The lower end of a router head's vertical frame needs a closing plate, 120 a year, that holds the drive screw's floating bearing, 26 mm outside and 8 mm long, with the shaft ending 14 mm below the plate's upper face. From the screw's axis, a 25 mm thick back plate stands 39 to 64 mm behind, with M6 threads at ±39 mm and 6 mm dowels at ±72 mm, all 51.5 mm behind; two side plates have M6 threads at ±64 mm, 14.5 mm behind. A slide passes 38 mm in front, and may be driven with 2.2 kN on to a rubber stop with an M4 stud, 28.5 mm in front. From below, a key must reach six nut screws on a 38 mm circle, at 0, ±45, 180 and ±135 degrees from the right, and a grease gun a nipple at 30 mm radius, 22.5 degrees forward of the right. Workpieces pass underneath.

Driving the slide into its stop is the worst load, because it levers the plate off the frame about its rear edge. The two side-plate screws hold most of it: 2,200 x 92.5 / 49.5 = 4.1 kN, about 2 kN on each M6.

The plate is milled from 6061, 160 x 101 mm. At 15 mm it is just deep enough for the shaft's 14 mm, and takes no more height from the work than that. Its front edge stays 1 mm behind the slide.

The bearing's bore runs straight through, so the bearing can float. Four screw heads are sunk from below, where workpieces pass, and slip-fit dowel holes place the bearing under the screw.

Six 6.6 mm holes admit the key and a 15 mm hole admits the grease gun, so the nut can be fastened and greased with the plate in place.

CAD program (OpenSCAD, mm):

```openscad
// Bottom plate.

$fn = 96;

M4_PITCH = 0.7;
M4_CORE = 3.3;
M6_CLEAR = 6.6;
M6_COUNTERBORE = 11;
DRILL_POINT = 140;
LEAD_IN = 0.5;
DOWEL_DEPTH = 9;
DOWEL_SLIP = 6.05;  // a slip fit
DOWEL_PILOT = 5.8;
FLOAT_D = 26;
NUT_CIRCLE = 38;
NUT_SCREWS = [for (a = [-45, 0, 45, 135, 180, 225]) NUT_CIRCLE / 2 * [cos(a), sin(a)]];
// the Z nut's nipple, which is reached through the bottom plate
ELBOW_R = 30;
ELBOW_ANGLE = 22.5;
ELBOW_HOLE = 15;
EDGE_R = 1;  // upright edges of the milled plates
BLOCK_H = 30;
GANTRY_Y = 418;
HEAD_W = 160;
CARRIAGE_REAR = GANTRY_Y - BLOCK_H;
CARRIAGE_T = 25;
CARRIAGE_FRONT = CARRIAGE_REAR - CARRIAGE_T;
CHEEK_X = 64;
CHEEK_D = 49;
Z_SCREW_Y = 324;
LID_T = 15;
LID_FRONT = 287;
BOTTOM_SCREWS = [for (x = [-39, 39]) [x, CARRIAGE_REAR - CARRIAGE_T / 2]];
BOTTOM_DOWELS = [for (x = [-72, 72]) [x, CARRIAGE_REAR - CARRIAGE_T / 2]];
CHEEK_END_SCREWS = [for (x = [-CHEEK_X, CHEEK_X]) [x, CARRIAGE_FRONT - CHEEK_D / 2]];
Z_BUFFER_V = 28.5;
EPS = 0.01;

function point_depth(d) = d / 2 / tan(DRILL_POINT / 2);

module at_points(points, z = 0) {
    for (p = points)
        translate([p[0], p[1], z])
            children();
}

// Points of the machine, seen from the Z screw.
module on_lid(points, z = 0) {
    translate([0, -Z_SCREW_Y, 0])
        at_points(points, z)
            children();
}

module plate_outline(x, y, radius = EDGE_R) {
    translate([x[0], y[0]])
        offset(r = radius)
            offset(delta = -radius)
                square([x[1] - x[0], y[1] - y[0]]);
}

module plain_hole(d) {
    translate([0, 0, -EPS])
        cylinder(d = d, h = LID_T + 2 * EPS);
}

// Counterbored from the underside.
module counterbored_hole(clear, counterbore, depth) {
    plain_hole(clear);
    translate([0, 0, -EPS])
        cylinder(d = counterbore, h = depth + EPS);
}

// Blind, with the tap drill three pitches deeper.
module tapped_hole(size, core, pitch, depth) {
    drilled = depth + 3 * pitch;
    rotate_extrude()
        polygon([
            [0, EPS],
            [0, -drilled - point_depth(core)],
            [core / 2, -drilled],
            [core / 2, -depth],
            [size / 2, -depth],
            [size / 2, EPS]
        ]);
}

// Reamed to the diameter d, with a lead-in.
module dowel_hole(d) {
    r = d / 2;
    pilot = DOWEL_PILOT / 2;
    drilled = DOWEL_DEPTH + 0.6;
    rotate_extrude()
        polygon([
            [0, EPS],
            [0, -drilled - point_depth(DOWEL_PILOT)],
            [pilot, -drilled],
            [pilot, -DOWEL_DEPTH],
            [r, -DOWEL_DEPTH],
            [r, -LEAD_IN],
            [r + LEAD_IN, 0],
            [r + LEAD_IN, EPS]
        ]);
}

// A through bore H7 with a lead-in.
module seat(d, depth) {
    rotate_extrude()
        polygon([
            [0, EPS],
            [0, -depth - EPS],
            [d / 2, -depth - EPS],
            [d / 2, -LEAD_IN],
            [d / 2 + LEAD_IN, 0],
            [d / 2 + LEAD_IN, EPS]
        ]);
}

difference() {
    linear_extrude(LID_T)
        plate_outline([-HEAD_W / 2, HEAD_W / 2], [LID_FRONT - Z_SCREW_Y, CARRIAGE_REAR - Z_SCREW_Y]);

    translate([0, 0, LID_T])
        seat(FLOAT_D, LID_T);

    on_lid(concat(BOTTOM_SCREWS, CHEEK_END_SCREWS))
        counterbored_hole(M6_CLEAR, M6_COUNTERBORE, 7);

    on_lid(BOTTOM_DOWELS, LID_T)
        dowel_hole(DOWEL_SLIP);

    translate([0, -Z_BUFFER_V, LID_T])
        tapped_hole(4, M4_CORE, M4_PITCH, 10);

    // ways for the key to the ball nut's screws
    at_points(NUT_SCREWS)
        plain_hole(M6_CLEAR);

    rotate([0, 0, -ELBOW_ANGLE])
        translate([ELBOW_R, 0, 0])
            plain_hole(ELBOW_HOLE);
}
```
